A robot's forearm needs its long middle piece, which carries the wrist and encloses five leads. Its two seats are 280 mm apart. At the rear is a hub 128 mm across with a recess of 84 mm, 4 deep, and eight M6 threads and a 5 mm dowel on a 108 mm circle; twelve screw heads on a 57 mm circle stand in that recess and reach into the piece. At the front is a fork with a 70 mm recess, 4 deep, and eight M5 threads and a 4 mm dowel on an 88 mm circle. Both dowels are at the bottom, midway between two threads, and stand out 6 mm at the rear and 5 mm at the front. Neither neighbour can be screwed from its own side.

The payload of 12 kg hangs 367 mm beyond the front seat, and the forearm twists with up to 137 N m. Weight counts, as the shoulder has to lift it. Production is 600 a year.

Weight asks for aluminium, and two different flanges on a hollow waist ask for a casting: A356, sand cast round a core, with both spigots turned afterwards.

The flanges are 128 and 100 mm across, and between them the tube narrows to 80. There the payload's 53 N m makes only 2 MPa in a wall of nearly 7 mm. Strength isn't the limit; the wall suits the foundry and keeps the forearm stiff.

The screws have to go in from this side, so each lies in a scallop milled into the outside. The scallops' floors are 48.5 and 39.4 mm from the axis, just inside the heads of the M6 and M5 screws. They leave more than 6 mm of wall. The flanges under the heads are 18 and 14 mm thick.

The bore opens to 74 mm at the rear, round the screw heads there, and is 61 mm at the front.

The model, in FreeCAD:

```python
"""Forearm tube."""

import math
import FreeCAD as App
import Part
from FreeCAD import Vector

CLEARANCE = {3: 3.4, 4: 4.5, 5: 5.5, 6: 6.6, 8: 9, 10: 11}
TUBE_LENGTH = 280
TUBE_OUTSIDE = [(64, 22, 40), (47, 90, 200), (39, 210, 150), (50, 262, 30)]  # radius, z, blend
TUBE_INSIDE = [(37, 12, 8), (41, 32, 30), (40, 90, 100), (32.5, 210, 100), (30.5, 262, 50)]
TUBE_SPIGOTS, SPIGOT_LENGTH = (84, 70), 3.5
TUBE_PCD, TUBE_FLANGES, TUBE_SCREWS = (108, 88), (18, 14), 8
SCALLOPS = ((48.5, 25, 76), (39.4, 19, 66))  # floor from the axis, width, length
TUBE_DOWELS = (5, 12), (4, 10)  # diameter, length
Z = Vector(0, 0, 1)


def polar(r, degrees):
    return r * math.cos(math.radians(degrees)), r * math.sin(math.radians(degrees))


def ring(pcd, count, start=0):
    return [polar(pcd / 2, start + 360 * k / count) for k in range(count)]


def blends(points):
    """Each corner (x, z) or (x, z, radius) of a closed outline as the start, middle and end of its arc."""
    out = []
    for before, point, after in zip(points[-1:] + points[:-1], points, points[1:] + points[:1]):
        p, r = Vector(point[0], 0, point[1]), point[2] if len(point) > 2 else 0
        if not r:
            out.append((p, p, p))
            continue
        u = (Vector(before[0], 0, before[1]) - p).normalize()
        v = (Vector(after[0], 0, after[1]) - p).normalize()
        half = u.getAngle(v) / 2
        reach = r / math.tan(half)
        out.append((p + u * reach, p + (u + v).normalize() * (r / math.sin(half) - r), p + v * reach))
    return out


def rim(points):
    arcs, edges = blends(points), []
    for (start, middle, end), (following, _, _) in zip(arcs, arcs[1:] + arcs[:1]):
        if (end - start).Length > 1e-6:
            edges.append(Part.Arc(start, middle, end).toShape())
        if (following - end).Length > 1e-6:
            edges.append(Part.LineSegment(end, following).toShape())
    return Part.Wire(edges)


def turned(profile):
    """A solid of revolution about z from corners (radius, z) or (radius, z, blend)."""
    return Part.Face(rim(profile)).revolve(Vector(0, 0, 0), Z, 360)


def drilled_for(d, depth):
    """Diameter and depth of the hole under a reamer."""
    return round(d - 0.2, 1), depth + 1


def dowel_hole(dowel, pcd, z, way):
    """A blind reamed hole that goes into the flange from height z."""
    d, length = dowel
    depth = length / 2 + 1
    pilot, bottom = drilled_for(d, depth)
    point = bottom + pilot / 2 * math.tan(math.radians(20))
    hole = turned([(0, 0), (d / 2, 0), (d / 2, way * depth), (pilot / 2, way * depth), (pilot / 2, way * bottom), (0, way * point)])
    x, y = polar(pcd / 2, 180 - 180 / TUBE_SCREWS)
    return hole.translated(Vector(x, y, z))


def spigot_end(d, z, way):
    """The outside of a spigot from its tip to the flange, as corners (radius, z)."""
    tip, r = z + way * SPIGOT_LENGTH, (d - 0.08) / 2
    return [(r - 0.5, tip), (r, tip - way * 0.5), (r, z)]


def scallop(floor, width, length, z, height):
    """A pocket with rounded corners, on the +X side, that starts at height z."""
    box = Part.makeBox(height, width, length, Vector(floor, -width / 2, z))
    return box.makeFillet(5, [e for e in box.Edges if abs(e.Length - height) < 1e-6])


tube = turned([
    (TUBE_INSIDE[0][0], -SPIGOT_LENGTH),
    *TUBE_INSIDE,
    (TUBE_INSIDE[-1][0], TUBE_LENGTH + SPIGOT_LENGTH),
    *spigot_end(TUBE_SPIGOTS[1], TUBE_LENGTH, 1),
    (TUBE_OUTSIDE[-1][0], TUBE_LENGTH),
    *reversed(TUBE_OUTSIDE),
    (TUBE_OUTSIDE[0][0], 0),
    *reversed(spigot_end(TUBE_SPIGOTS[0], 0, -1)),
])

rear_scallop = scallop(*SCALLOPS[0], TUBE_FLANGES[0], 16)
front_scallop = scallop(*SCALLOPS[1], TUBE_LENGTH - TUBE_FLANGES[1] - SCALLOPS[1][2], 11)
scallops = [s.rotated(Vector(0, 0, 0), Z, 360 * k / TUBE_SCREWS)
            for s in (rear_scallop, front_scallop) for k in range(TUBE_SCREWS)]
tube = tube.cut(scallops).removeSplitter()

# rear flange
hub_screws = [Part.makeCylinder(CLEARANCE[6] / 2, TUBE_FLANGES[0], Vector(x, y, 0))
              for x, y in ring(TUBE_PCD[0], TUBE_SCREWS)]
rear_dowel = dowel_hole(TUBE_DOWELS[0], TUBE_PCD[0], 0, 1)

# front flange
fork_screws = [Part.makeCylinder(CLEARANCE[5] / 2, TUBE_FLANGES[1], Vector(x, y, TUBE_LENGTH - TUBE_FLANGES[1]))
               for x, y in ring(TUBE_PCD[1], TUBE_SCREWS)]
front_dowel = dowel_hole(TUBE_DOWELS[1], TUBE_PCD[1], TUBE_LENGTH, -1)

result = tube.cut([*hub_screws, rear_dowel, *fork_screws, front_dowel])
Part.show(result)
```
